Your piece carries a hand's stroke to a breaker's toggle, behind a 1.5 mm steel cover. Datum: cover's front face, x right, z up, in mm.

- Toggle: 8 to 9.5 thick, tip 8.5 behind, its middle moving from z 4.1 (reset) to 31.8 (ON). It leans at both ends and needs 44 N. Breaker face: 27.5 behind.
- Cover: window x ±14, z -16 to 38.5, always to be closed off; its ends stop the stroke. Two bend notches run on from its left corners to x -17.9, 4 high below and 3 high above. Slot 5 wide on x 0, z 45.5 to 83.5.
- Collars 8 across at (-20, 1.5), (20, 8.5), (±20, 53.5); 12 mm heads, 3.2 behind the sheet.
- Interlock toe, 5.9 to 7.9 behind: at x 13, z -24.6 it must block ON; lifted to x 19.8 it must be driven to 24.3, which locks the cabinet's door, before the breaker closes.
- Padlock shackle, 19 in front, enters past x -14 at z 17.5 and must block ON. Above it a rivet's end reaches in to x -13.4, at z 27.5, 15 in front.

Hand force 100 N; 4,000 yearly.

It must slide freely, drive the toggle past both ends and insulate the hand. Bakelite, compression moulded with 2.5 mm walls, does this in one piece. The walls that drive the toggle grow to 6.5 mm, and the step and ramp for the toe are 7.5 mm thick. The knob is thickest: from 8 mm in front of the cover it is solid above its lower hollow, 11 to 13 mm thick, and this sets the curing time.

The plate is 31.5 mm wide and runs between the collars with 0.25 mm a side, on two thin runners. It spans z -43.5 to 60.5, so it closes the window between x ±14 at every position. Of the bend notches at the left it leaves 2.1 mm open, or about 2.6 mm at the lower one when it shifts and tilts in its play: this keeps out a finger, but not a 2.5 mm rod or a wire. The knob's root, 21.5 mm tall, gives 33 mm of stroke. A 4.6 mm peg guides the top in the slot.

Two lips 10.5 mm apart drive the toggle, with 1.6 mm to spare at reset and 1.2 mm at ON for the thinnest one. In front of them, toward the cover, the pocket widens for the toggle's lean; a side core forms this.

At the lower right, a step meets the resting toe after 1.9 mm. Below it a ramp drives the lifted toe out to x 24.3. A cheek beside the knob, reaching 25 mm forward, runs into the shackle.

The model, in build123d:

```python
"""Slider. Moulded along y, parted at the back of its plate."""

from math import radians, tan
from build123d import *

LIGHT_T = 1.5
DRAFT, SHUT_DRAFT, MOULD_R, ROOT_R = 1, 5, 1, 0.5
KNOB_SECTIONS = (  # from the cover's face, wide, from and to in z
    (0, 23, (-9, 12.5)), (8, 20.5, (-8.5, 10)), (17, 19, (-8, 8.5)), (32, 17.5, (-7.5, 7.5)))
KNOB_ROOT_Z, KNOB_R = KNOB_SECTIONS[0][2], 1.5
SLIDER_PLAY = 0.2
SLIDER_Y = LIGHT_T + SLIDER_PLAY  # the runners' faces
SLIDER_W, SLIDER_Z, SLIDER_WALL = 31.5, (-43.5, 60.5), 2.5
RUNNER_W, RUNNER_H, RUNNER_X = 1.6, 0.3, 14.6
SLIDER_FACE = SLIDER_Y + RUNNER_H
SLIDER_BACK = SLIDER_FACE + SLIDER_WALL
SKIRT_W, SKIRT_D = 26, 15.5
POCKET_Z, POCKET_LIP = (3, 13.5), 1.5  # the two lips that drive the breaker's handle, and their land
POCKET_RELIEF, POCKET_RELIEF_D = (2, 4), 13.5  # in front of the lips, for the handle's lean at reset and at ON
PEG_D, PEG_Z, PEG_H = 4.6, 55, 3.5
CHEEK_X, CHEEK_Z, CHEEK_OUT = (-12.7, -8), (-8.5, 12), 25  # on the knob: it passes the rivet's end and meets the padlock's shackle
CATCH_X, CATCH_TOP, CATCH_D = 18, -26.5, 5  # the step that meets the resting lever's toe 1.9 above OFF
CAM_TOP = -34.5  # from the catch to here a ramp drives the toe out: the door is locked 11 above OFF, before a breaker closes
PIVOT = (20, 8.5)  # x, z
LEVER_TILT = 5
LEVER_LOCK = 20
TOE = (-3.2, -32.5)
TOE_R = 1


def front(y):
    """Sketch plane (x, z) at depth y, facing the front."""
    return Plane.XZ.offset(-y)


def side(x):
    """Sketch plane (y, z) at x, facing right."""
    return Plane.YZ.offset(x)


def patch(u, v, radius=0):
    """A rectangle over the spans u and v."""
    with BuildSketch() as sketch:
        with Locations((sum(u) / 2, sum(v) / 2)):
            Rectangle(abs(u[1] - u[0]), abs(v[1] - v[0]))
        if radius:
            fillet(sketch.vertices(), radius)
    return sketch.sketch


def rounds(places, d):
    with BuildSketch() as sketch:
        with Locations(places):
            Circle(d / 2)
    return sketch.sketch


def about(middle, width):
    return (middle - width / 2, middle + width / 2)


def outline(*corners):
    """A polygon through (u, v) or (u, v, corner radius)."""
    with BuildSketch() as sketch:
        Polygon(*[c[:2] for c in corners], align=None)
        for u, v, radius in (c for c in corners if len(c) == 3):
            fillet(sketch.vertices().sort_by_distance((u, v, 0))[0], radius)
    return sketch.sketch


def drafted(plane, profile, depth, angle=DRAFT):
    """A moulded prism that narrows away from plane; a negative depth lies behind it."""
    with BuildPart() as prism:
        extrude(profile, abs(depth), dir=(0, 0, 1), taper=angle)
        if depth < 0:
            mirror(about=Plane.XY, mode=Mode.REPLACE)
    return plane * prism.part


def swung(point, lift):
    """Where a point (x, z) of the interlock lever lies from the pivot at that lift."""
    return Vector(point).rotate(Axis.Z, lift - LEVER_TILT)


CAM_X = PIVOT[0] + swung(TOE, LEVER_LOCK).X - TOE_R


def pocket_reliefs():
    """The rooms in front of the pocket's lips, which a side core forms through the skirt's right wall."""
    lip, end = [SLIDER_BACK + SKIRT_D - depth for depth in (POCKET_LIP, POCKET_RELIEF_D)]
    with BuildPart() as reliefs:
        for s, edge, relief in zip((-1, 1), POCKET_Z, POCKET_RELIEF):
            corners = ((lip, edge - s * SLIDER_WALL), (lip, edge), (end, edge + s * relief), (end, edge - s * SLIDER_WALL))
            add(drafted(side(SKIRT_W / 2), outline(*[(*corner, ROOT_R) for corner in corners[::s]]), SLIDER_WALL + ROOT_R - SKIRT_W))
    return reliefs.part


wall, lean = SLIDER_WALL, tan(radians(DRAFT))
half, (low, high) = SLIDER_W / 2, SLIDER_Z
room = about(0, SKIRT_W - 2 * wall)
below, above = POCKET_Z[0] - POCKET_RELIEF[0] - wall, POCKET_Z[1] + POCKET_RELIEF[1] + wall
root, flare, waist, tip = KNOB_SECTIONS
spread = lean * SLIDER_FACE
foot = (-SLIDER_FACE, root[1] + 2 * spread, (KNOB_ROOT_Z[0] - spread, KNOB_ROOT_Z[1] + spread))
face, back = front(SLIDER_FACE), front(SLIDER_BACK)
with BuildPart() as slider:
    # plate, runners, skirt, and the catch and cam for the interlock lever
    cam = ((CAM_X, low), (CAM_X, CAM_TOP), (CATCH_X, CATCH_TOP))
    plate = ((-half, low), *cam, (half, CATCH_TOP), (half, high), (-half, high))
    add(drafted(back, outline(*[(*corner, ROOT_R) for corner in plate]), wall))
    for x in (-RUNNER_X, RUNNER_X):
        add(drafted(face, patch(about(x, RUNNER_W), (low + MOULD_R, high - MOULD_R), ROOT_R), RUNNER_H, SHUT_DRAFT))
    add(drafted(back, patch(about(0, SKIRT_W), SLIDER_Z, KNOB_R), -SKIRT_D))
    add(drafted(back, outline(*[(*corner, ROOT_R) for corner in ((room[1], low), *cam, (room[1], CATCH_TOP))]), -CATCH_D))

    # knob, which flares in a curve to its root, with its cheek, and guide peg
    for sections in ((foot, root), (root, flare, waist), (waist, tip)):
        loft([front(-out) * patch(about(0, w), span, KNOB_R) for out, w, span in sections])
    fillet(slider.faces().sort_by(Axis.Y)[0].edges(), MOULD_R)
    add(drafted(face, patch(CHEEK_X, CHEEK_Z, MOULD_R), SLIDER_FACE + CHEEK_OUT))
    add(drafted(face, rounds([(0, PEG_Z)], PEG_D), PEG_H))

    # three rooms behind: the middle one takes the breaker's handle
    for span in ((low + wall, below), POCKET_Z, (above, high - wall)):
        add(drafted(front(SLIDER_BACK + SKIRT_D), patch(room, span, KNOB_R), SKIRT_D), mode=Mode.SUBTRACT)
        fillet(slider.faces().filter_by(Axis.Y).sort_by_distance((0, SLIDER_BACK, sum(span) / 2))[0].edges(), ROOT_R)
    add(pocket_reliefs(), mode=Mode.SUBTRACT)

    # the knob is hollow below and above the middle room's lower wall
    mouth, floor = (-SLIDER_BACK, *root[1:]), (tip[0] - wall, *tip[1:])
    for s, start, sections in ((-1, below - MOULD_R, (mouth, waist, floor)), (1, POCKET_Z[0] + MOULD_R, (mouth, flare))):
        loft([front(-out) * patch(about(0, w - 2 * wall), (start + s * lean * (out + SLIDER_BACK), span[s > 0] - s * wall), ROOT_R)
              for out, w, span in sections], ruled=True, mode=Mode.SUBTRACT)

result = slider.part
```
